A 33 g toy quadcopter lands on the undersides of its four motor housings, on hard floors, at up to 1 m/s and sometimes on one corner first. Each housing needs a soft, non-slip shoe.

Requirements, measured from the flat underside of the pod, downward:
- The housing is a closed cup, 6.35 deep. At its root it is egg-shaped in plan: radius 4.0 on the motor axis and 2.1 on a centre 3.15 inboard. Its sides lean in 0.6°.
- The cup's bottom edge has a 0.85 radius, and its root a 0.25 cove.
- The floor is to lie 7.0 below the pod.
- Three round air holes in the pod's underside start 6.3 from the motor axis and must stay open.
- An air window low in each side of the pod also cuts through the edge of the underside; its nearest corner is 4.2 from the motor axis.
- It must stay on in flight and in knocks, and come off by hand.
- Indoor use; 800,000 a year.

The shoe has to cushion, grip the floor and hold itself on. A thermoplastic elastomer does all three, and it moulds in one shot and strips off its core without slides.

The inside follows the cup but is 0.2 mm smaller all round. On the 4 mm radius that is about 5 % of stretch, which this material bears easily, so no glue or catch is needed. The wall is 0.85 mm just inside the mouth and 0.7 mm near the sole.

The sole is 0.65 mm thick, which brings the floor to exactly 7.0 mm below the pod. So thin a sole takes the edge off a landing but absorbs little of a hard one. The outer bottom edge is rounded at 1.5 mm, and the inside at 0.85 mm to match the cup.

A 0.25 mm chamfer round the mouth clears the cove, so the shoe seats flat against the pod. On the side of the air holes its outline is 4.65 mm from the motor axis as moulded and about 4.8 mm once stretched over the cup, which leaves 1.5 mm to the round holes. It laps the nearest corner of each side window's cut in the underside by about 0.6 mm; the rest of that cut and the opening in the pod's side stay clear.

The model, in FreeCAD:

```python
"""Foot, the right way up: the floor is z = 0 and the pod's underside z = 7. The motor axis stands at x = -6.15, and +x points outboard."""

import math
import FreeCAD as App
import Part
from FreeCAD import Vector

RIB_COVE = 0.25
RIB_DRAFT = 0.6
POD_FLOOR = 7
FOOT_WALL, FOOT_SOLE, FOOT_GRIP, FOOT_EDGE = 0.65, 0.65, 0.2, 1.5
CUP_R = 4
CUP_LEAD_R = 2.1
CUP_LEAD_X = -9.3
MODULE = 0.3
PINION_TEETH, GEAR_TEETH = 9, 32
MOTOR_X = -MODULE * (PINION_TEETH + GEAR_TEETH) / 2


def slope(degrees):
    return math.tan(math.radians(degrees))


def egg(z, big, small, big_x, small_x):
    """Two circles on the x axis and their tangents."""
    turn = math.degrees(math.acos((small - big) / (big_x - small_x)))
    up = Vector(0, 0, 1)
    outboard = Part.makeCircle(big, Vector(big_x, 0, z), up, -turn, turn)
    inboard = Part.makeCircle(small, Vector(small_x, 0, z), up, turn, 360 - turn)
    return Part.Wire([
        outboard,
        Part.makeLine(outboard.Vertexes[1].Point, inboard.Vertexes[0].Point),
        inboard,
        Part.makeLine(inboard.Vertexes[1].Point, outboard.Vertexes[0].Point),
    ])


def cup_outline(z, offset=0):
    """The motor cup at height z, larger by offset."""
    offset -= (POD_FLOOR - z) * slope(RIB_DRAFT)
    return egg(z, CUP_R + offset, CUP_LEAD_R + offset, MOTOR_X, CUP_LEAD_X)


def edges_at(shape, z):
    return [e for e in shape.Edges if abs(e.BoundBox.ZMin - z) < 0.01 and abs(e.BoundBox.ZMax - z) < 0.01]


foot = Part.makeLoft([cup_outline(0, FOOT_WALL - 0.15), cup_outline(POD_FLOOR, FOOT_WALL)], True, True)
foot = foot.makeFillet(FOOT_EDGE, edges_at(foot, 0))

room = Part.makeLoft([cup_outline(FOOT_SOLE, -FOOT_GRIP), cup_outline(POD_FLOOR, -FOOT_GRIP)], True, True)
room = room.makeFillet(FOOT_EDGE - FOOT_WALL, edges_at(room, FOOT_SOLE))
foot = foot.cut(room)

# the mouth's lead-in clears the cove at the cup's root
rim = max(foot.Faces, key=lambda f: f.CenterOfMass.z)
mouth = min(rim.Wires, key=lambda w: w.Length)
foot = foot.makeChamfer(RIB_COVE, mouth.Edges)

result = foot
Part.show(result)
```
